In a robot's two largest joints this part ties the gear's output to the next link and measures the torque between them: 800 Nm rated, 1100 Nm peak. Take its outer face as datum. The next link's socket is 196 mm across and takes it 26 mm deep, with eighteen radial M6 screws at 15 mm and a key slot at 22 mm. A roller ring of 120 mm bore lies at 29 mm, with sixteen M6 threads on a 131 mm circle; it bears tilting of up to 1.1 kNm, which must not disturb the reading. The gear's output face lies at 10 mm, with eight M10 screws on a 60 mm circle and four 8 mm dowels on 68 mm. A 36 mm cable tube passes through. An amplifier board screws to the outer face with two M2.5, 61.5 and 68.5 mm from the axis, opposite the key slot. Sealing is IP54; 1000 a year.

Tilt must bypass the measuring section. A thick rim, 28 mm long, therefore joins link and roller ring directly, and only a 10 mm web leads inward to the gear. Four spokes cross that web between hub and rim, and they see torque alone.

Each spoke is 32 mm wide with a 5 mm slit, which raises the strain for the gauges. At peak it carries 1100 / 4 / 0.049 = 5.6 kN, or 21 MPa of mean shear over 27 × 10 mm. The two legs beside the slit, each 13.5 mm wide and 11 mm long, also bend under 2.8 kN each: 2800 × 5.5 / (10 × 13.5² / 6) = 51 MPa. 7075-T6 takes both together far below yield.

The blank is turned, so spigot and roller-ring pilot run true to each other. Windows and slits are then milled and the holes drilled. The sixteen rim screws sit in counterbores under the outer face. The radial threads and the key pin's hole are blind, so nothing leaks past the O-ring groove near the spigot's end. With 35 kN each, the hub screws hold 8 × 35 × 0.15 × 30 = 1260 Nm by friction, and the dowels back them up.

CAD program (CadQuery, mm):

```python
"""Large torque sensor."""

import cadquery as cq

SLIP = 0.02  # on the radius
PILOT = 0.035  # on the radius of spigots over 100 across
EDGE = 0.5  # lead-in chamfer
PITCH = {2.5: 0.45, 6: 1}
TAP_DRILL = {2.5: 2.05, 6: 5}
CLEARANCE = {6: 6.6, 10: 11}
CAP_HEAD = {6: 10}
HEAD_SINK = 0.3

# Sizes across are radii
tube = 18.5
radius = 106
neck = 134  # from the crossing of barrel and branch to the face of the branch's collar
spigot = 98
socket = 26
collar_screw, collar_screw_length, collar_screw_count = 6, 16, 18
ring_bore = 60
race = 77.5
ring_level = 1
output_screw, output_screw_count, output_screw_radius = 6, 16, 65.5
hub = 40
hub_screw, hub_screw_count, hub_screw_radius = 10, 8, 30
dowel, dowel_count, dowel_radius = 8, 4, 34
spoke = 32
slit = 5

KNUCKLE_END = 105
GAP = 2  # between a collar and the housing that turns on it
BAND_WALL = 1.5
GROOVE_WIDTH = 2.7
GROOVE_DEPTH = 1.55
GROOVE_LAND = 2.5
KEY_PIN, KEY_PIN_LENGTH = 4, 10  # clocks each spigot in a slot of its collar
KEY_ANGLE, KEY_LEVEL, KEY_PROUD = 180, 4, 3.5
SENSOR_WEB, SENSOR_PILOT = 10, (1.5, 3)  # the pilot in the roller ring: wall, length
SENSOR_BOARD_HOLES = (3, 10)
SENSOR_SCREW, SENSOR_SCREW_LENGTH = 2.5, 6

band = neck - radius * KNUCKLE_END / 100
screw_row = band // 2
band_seat = radius - BAND_WALL
sensor_length = socket + GAP
rim = ring_bore - SENSOR_PILOT[0]


def turn(points):
    """Revolves a profile of (radius, z) about z."""
    return cq.Workplane("XZ").polyline(points).close().revolve(360, (0, 0, 0), (0, 1, 0))


def tapped(d, depth):
    """A blind tapped hole with its mouth at the origin and its z out of the metal."""
    core, end = TAP_DRILL[d] / 2, depth + 2 * PITCH[d]
    return turn([(0, EDGE), (d / 2, EDGE), (d / 2, -depth), (core, -depth), (core, -end), (0, -end - 0.6 * core)])


def radial(bit, angle, z):
    """Lays a bit into the side of the spigot."""
    return (
        bit.rotate((0, 0, 0), (0, 1, 0), 90)
        .translate((spigot - PILOT, 0, z))
        .rotate((0, 0, 0), (0, 0, 1), angle)
    )


def bolt_circle(r, count):
    """Places on a bolt circle, half a pitch off the x axis."""
    return cq.Workplane("XY").polarArray(r, 180 / count, 360, count)


# The blank, with its O-ring groove and the pilot in the roller ring
bore, nose, pilot, seat = tube - EDGE, race - 1, ring_bore - SLIP, sensor_length + ring_level
r, groove, groove_top = spigot - PILOT, spigot - GROOVE_DEPTH, GROOVE_LAND + GROOVE_WIDTH
end = seat + SENSOR_PILOT[1]
sensor = turn([
    (bore, EDGE), (bore + EDGE, 0),
    (r - 2 * EDGE, 0), (r, 2 * EDGE),
    (r, GROOVE_LAND), (groove, GROOVE_LAND), (groove, groove_top), (r, groove_top),
    (r, sensor_length - EDGE), (r - EDGE, sensor_length),
    (nose, sensor_length), (nose, seat - 0.3), (nose - 0.3, seat),
    (pilot, seat), (pilot, end - 0.3), (pilot - 0.3, end),
    (rim + 0.8, end), (rim, end - 0.8),
    (rim, SENSOR_WEB), (bore + EDGE, SENSOR_WEB), (bore, SENSOR_WEB - EDGE),
])

# Four windows between the spokes
window = (
    cq.Workplane("XY").circle(rim - EDGE).circle(hub).extrude(SENSOR_WEB)
    .intersect(
        cq.Workplane("XY").box(rim, rim, SENSOR_WEB, centered=False).translate((spoke / 2, spoke / 2, 0))
    )
    .edges("|Z").fillet(slit / 2 + 1)
)
for k in range(4):
    sensor = sensor.cut(window.rotate((0, 0, 0), (0, 0, 1), 90 * k))

# A slit in each spoke
sensor = sensor.cut(
    cq.Workplane("XY").polarArray((hub + rim) / 2, 0, 360, 4)
    .slot2D(0.6 * (rim - hub), slit).extrude(SENSOR_WEB)
)

# Hub screws and hub dowels
sensor = sensor.cut(
    bolt_circle(hub_screw_radius, hub_screw_count).circle(CLEARANCE[hub_screw] / 2).extrude(SENSOR_WEB)
)
sensor = sensor.cut(bolt_circle(dowel_radius, dowel_count).circle(dowel / 2).extrude(SENSOR_WEB))

# Output screws, counterbored
sensor = sensor.cut(
    bolt_circle(output_screw_radius, output_screw_count).circle(CLEARANCE[output_screw] / 2).extrude(seat)
)
sensor = sensor.cut(
    bolt_circle(output_screw_radius, output_screw_count)
    .circle((CAP_HEAD[output_screw] + 0.5) / 2).extrude(output_screw + HEAD_SINK)
)

# Board screws
board_hole = tapped(SENSOR_SCREW, SENSOR_SCREW_LENGTH - 0.5).rotate((0, 0, 0), (1, 0, 0), 180)
for x in SENSOR_BOARD_HOLES:
    sensor = sensor.cut(board_hole.translate((rim + x, 0, 0)))

# Collar screws and key pin: blind, so that none passes the O-ring by
reach = collar_screw_length + HEAD_SINK - (band_seat - spigot)
collar_hole = tapped(collar_screw, reach + 1.6 * PITCH[collar_screw])
for k in range(collar_screw_count):
    sensor = sensor.cut(radial(collar_hole, 360 * (k + 0.5) / collar_screw_count, socket - screw_row))

key_depth = KEY_PIN_LENGTH - KEY_PROUD
key_hole = turn([
    (0, EDGE), (KEY_PIN / 2, EDGE), (KEY_PIN / 2, -key_depth), (0, -key_depth - 0.5 * KEY_PIN / 2),
])
sensor = sensor.cut(radial(key_hole, KEY_ANGLE, socket - KEY_LEVEL))

result = sensor
```
